A chain runs over a roller inside a machine's welded column and carries a counterweight. This part holds the roller's stud at the right distance from the column's side wall.

- The chain's middle plane is 48 mm from the wall's inner face. The wall is 20 mm steel plate.
- The roller is 26 mm wide and turns on a bush of 26 mm outside diameter. It needs 0.3 mm of play at each side, and must not wander towards the wall.
- The stud has a 20 mm journal. Its shoulder lies 13.3 mm from the chain's middle plane, and its M16 thread ends 24 mm beyond the shoulder.
- The counterweight is 53 kg. The chain turns from level to straight down over the roller.
- The column is closed, but the room is dusty and reaches 30 °C.
- 80 a year.

Two chain pulls of 53 x 9.81 = 520 N at a right angle load the roller with 520 x √2 = 735 N. A short piece of round S235 bar, welded to the wall, is enough for that. It is sawn, tapped M16 right through, and painted with the column.

The length follows from the chain's place: 48 − 13.3 = 34.7 mm. The stud's shoulder then seats on the end face, and the roller has its 0.3 mm.

I make the bar 40 mm thick. Its face stands well outside the 26 mm bush, so it also stops the roller from wandering to the wall. At the weld the moment is 735 N x 48 mm = 35 N m, which gives 35,300 / 6120 = 6 N/mm² in the bored section. The stud has 20 mm of thread engaged.

The part in FreeCAD (millimetres):

```python
"""Roller spacer. Welded to the column's side, and tapped for the stud."""

import FreeCAD as App
import Part
from FreeCAD import Vector

COL_X = 440
WALL = 20
IN_X = COL_X - WALL

CHAIN_X = 372

ROLLER_W = 26
STUD_SHOULDER = ROLLER_W / 2 + 0.3
STUD_THREAD_D = 16

start = Vector(0, 0, STUD_SHOULDER)
length = IN_X - CHAIN_X - STUD_SHOULDER

part = Part.makeCylinder(40 / 2, length, start)
part = part.cut(Part.makeCylinder(STUD_THREAD_D / 2, length, start))

result = part
Part.show(result)
```
